I need the pivot that joins the turret of a desktop robot arm to its bearings and lets the wires through. Measure downwards from the plane where it meets the toothed wheel.

The wheel has a recess there, 47.2 mm wide and 6 deep. Four M3 screws come down through turret and wheel at (±13, ±14) and reach 6 mm below the plane. Two 3 mm dowels at (±19, 0) line up all three. Two 6805 bearings (bore 25, inner ring 28.8 outside) lie at 7 to 14 and 17.5 to 24.5 mm. Under them come a wave washer, bore 24.7, and at 26 mm a cap with M3 clearance holes at (0, ±9).

Plugs of 17.3 x 5 mm must pass. The worst knock bends it with 5.7 N m at the upper bearing. Dry room, 200 a year.

The journal decides the process. At 200 a year I print the body in PETG, flange down and 0.15 mm full, and turn only the journal to 24.99 mm, so the bearings slide on, and the end below it to 24.5 mm, as its printed 24.8 mm would not enter the wave washer.

- The flange, 46.7 x 6 mm, fills the wheel's recess. It takes M3 inserts for the four screws and the dowels in 2.97 mm reamed holes.
- A 28.8 mm collar touches only the upper bearing's inner ring.
- The end is 24.5 mm across and centres the wave washer.
- The way for the wires is 19.3 x 9.3 mm with rounded corners.

Bending across the layers is the weak direction: 5700 x 12.5 / 13 600 = 5.2 MPa. The cap's two bolts therefore run right through to nuts sunk 6 mm into the flange, and press the layers of the journal together. Two stepped layers over each nut pocket let the printer bridge it without support.

The model, in CadQuery:

```python
"""Spindle. Pushes into the two 6805 bearings."""

import math

import cadquery as cq

LAYER = 0.25  # of the printer
LEAD = 0.4  # lead-in of bores, and edge break on the bed
STOCK = 0.15
SWELL = 2 * STOCK  # clearance holes are drawn so much wider, since they print so much narrower
M3_CLEAR = 3.4
INSERT_D = 4
DOWEL_D = 3
DOWEL_PRESS = DOWEL_D - 0.03
YAW_BEARING = (25, 37, 7, 28.8, 33.2)  # 6805
WAVE_ID = 24.7
WAVE_H = 1.5
TUB_H = 66
PEDESTAL_Z = 85
YAW_BEARING_Z = (PEDESTAL_Z - YAW_BEARING[2], TUB_H + 1.5)  # undersides of the upper and the lower bearing, above the table
FLOOR_Z = 95
WHEEL_T, WHEEL_WEB = 9, 3
SPINDLE_D, SPINDLE_FLANGE_D, SPINDLE_TOP = YAW_BEARING[0] - 0.01, 46.7, FLOOR_Z - WHEEL_WEB
WAY, WAY_R = (19, 9), 1.5  # the wires' way down the spindle, which a six-way plug passes
WHEEL_SCREWS = [(x, y) for x in (-13, 13) for y in (-14, 14)]
WHEEL_DOWELS = [(-19, 0), (19, 0)]
CAP_Z = YAW_BEARING_Z[1] - WAVE_H
NOSE_D = WAVE_ID - 0.2
CAP_SCREWS, CAP_NUT_SINK = [(0, -9), (0, 9)], 6  # two bolts right through the spindle


def bridge_steps(floor, across, d):
    """Behind a pocket that opens to the printer's bed: a slot, then a square, so that no bead round the hole is laid in the air."""
    slot = cq.Workplane("XY", origin=floor).rect(d, across).extrude(-LAYER)
    square = cq.Workplane("XY", origin=floor).rect(d, d).extrude(-2 * LAYER)
    return slot.union(square)


def wire_way(more=0):
    return cq.Sketch().rect(WAY[0] + more, WAY[1] + more).vertices().fillet(WAY_R + more / 2)


flange, length, journal = WHEEL_T - WHEEL_WEB, SPINDLE_TOP - CAP_Z, SPINDLE_TOP - YAW_BEARING_Z[1] - LEAD
shoulder = SPINDLE_TOP - PEDESTAL_Z
nut_flats = 5.7 + SWELL
nut_corners = nut_flats / math.cos(math.pi / 6)
bolt_d = M3_CLEAR + SWELL

profile = [
    (0, 0),
    (SPINDLE_FLANGE_D / 2 - LEAD, 0),
    (SPINDLE_FLANGE_D / 2, -LEAD),
    (SPINDLE_FLANGE_D / 2, -flange),
    (YAW_BEARING[3] / 2, -flange),
    (YAW_BEARING[3] / 2, -shoulder),
    (SPINDLE_D / 2, -shoulder),
    (SPINDLE_D / 2, -journal),
    (NOSE_D / 2, -journal - LEAD),
    (NOSE_D / 2, -length),  # centres the wave washer
    (0, -length),
]
spindle = cq.Workplane("XZ").polyline(profile).close().revolve(360, (0, 0), (0, 1))

spindle = (
    spindle.faces(">Z").workplane(origin=(0, 0, 0))
    .placeSketch(wire_way(SWELL)).cutBlind(-length)
    .pushPoints(WHEEL_SCREWS).cskHole(INSERT_D, INSERT_D + 2 * LEAD, 90)
    .pushPoints(WHEEL_DOWELS).cskHole(DOWEL_PRESS, DOWEL_PRESS + 2 * LEAD, 90)
    .pushPoints(CAP_SCREWS).polygon(6, nut_corners).cutBlind(-CAP_NUT_SINK)
    .pushPoints(CAP_SCREWS).hole(bolt_d)
)
for x, y in CAP_SCREWS:
    spindle = spindle.cut(bridge_steps((x, y, -CAP_NUT_SINK), nut_flats, bolt_d))

result = spindle
```
